A mower's cutting deck hangs from four swinging arms. Your part is the pivot between an arm and the deck's hanger, 1,200 a year.

Measure inward from the arm's outer face. The arm is 6 mm thick with a reamed 16 mm hole. The hanger's far face lies at 13.5 mm, and the hanger is 6 mm thick too. At the front it has a bronze bush with a 16 mm bore, at the rear a slot 16.3 mm high. While the deck is high, an actuator passes 5.5 mm outside the arm's outer face, so little may stand out there. With the deck lowered, 45 mm is free.

The arms swing 45 degrees. When the deck strikes the ground, one pivot takes about 1,400 N. The deck has to come off for repair without a press, and the joint lives in wet clippings.

With 5.5 mm to the actuator there is no room for a bolt head, so I use a headed pin that is put in from outside with the deck lowered. Its head is 24 mm across but only 2 mm thick, and leaves 3.5 mm free.

The shank is 15.94 mm, a running fit in the 16 mm bores. The load's lever is 7.5 mm, from the middle of the arm to the middle of the hanger: 1,400 × 7.5 = 10,500 N mm, or 26 MPa. The diameter is really there for wear, since it keeps pressure on the bush near 15 MPa.

A groove of 12 mm diameter starts 14 mm from the head, 0.5 mm beyond the hanger, so the joint can't bind. A standard E-clip holds there and comes off by hand tool. The end has a 1 mm chamfer to find the second hole.

It is turned from C45 bar, harder than the plates round it, and zinc-plated against the wet.

CAD program (build123d, mm):

```python
"""Deck pin."""

import math
from build123d import *

E_CLIP = {6: (12, 0.7), 12: (23, 1.3)}  # DIN 6799, by groove: outside, thickness
WELD_PLAY = 0.5
CRANK_T = 6
CRANK_Y = 263
PIN_D = 16
PIN_HEAD = (24, 2)
PIN_GROOVE = 12
BUSH_FLANGE = (24, 1)
HANGER_Y = CRANK_Y - BUSH_FLANGE[1] - WELD_PLAY - CRANK_T


def nearest(vertices, *points):
    return [min(vertices, key=lambda v: math.dist((v.X, v.Y), p)) for p in points]


def turned(*outline):
    """A piece turned about z from its half section (radius, z); a third number rounds that corner."""
    with BuildPart() as piece:
        with BuildSketch(Plane.XZ) as section:
            Polygon(*[corner[:2] for corner in outline], align=None)
            for corner in outline:
                if corner[2:]:
                    fillet(nearest(section.vertices(), corner[:2]), corner[2])
        revolve(axis=Axis.Z)
    return piece.part


CRANK_OUT = CRANK_Y + CRANK_T
DECK_PIN_GRIP = CRANK_OUT - HANGER_Y + WELD_PLAY
PIN_PLAY, PIN_END, CLIP_GROOVE = 0.06, 4.5, E_CLIP[12][1] + 0.05
grip = DECK_PIN_GRIP

r, groove, head = (PIN_D - PIN_PLAY) / 2, PIN_GROOVE / 2, PIN_HEAD[0] / 2

result = turned((0, PIN_HEAD[1]), (head - 0.5, PIN_HEAD[1]), (head, PIN_HEAD[1] - 0.5), (head, 0), (r, 0), (r, -grip), (groove, -grip), (groove, -grip - CLIP_GROOVE), (r, -grip - CLIP_GROOVE),
              (r, 1 - grip - PIN_END), (r - 1, -grip - PIN_END), (0, -grip - PIN_END))
```
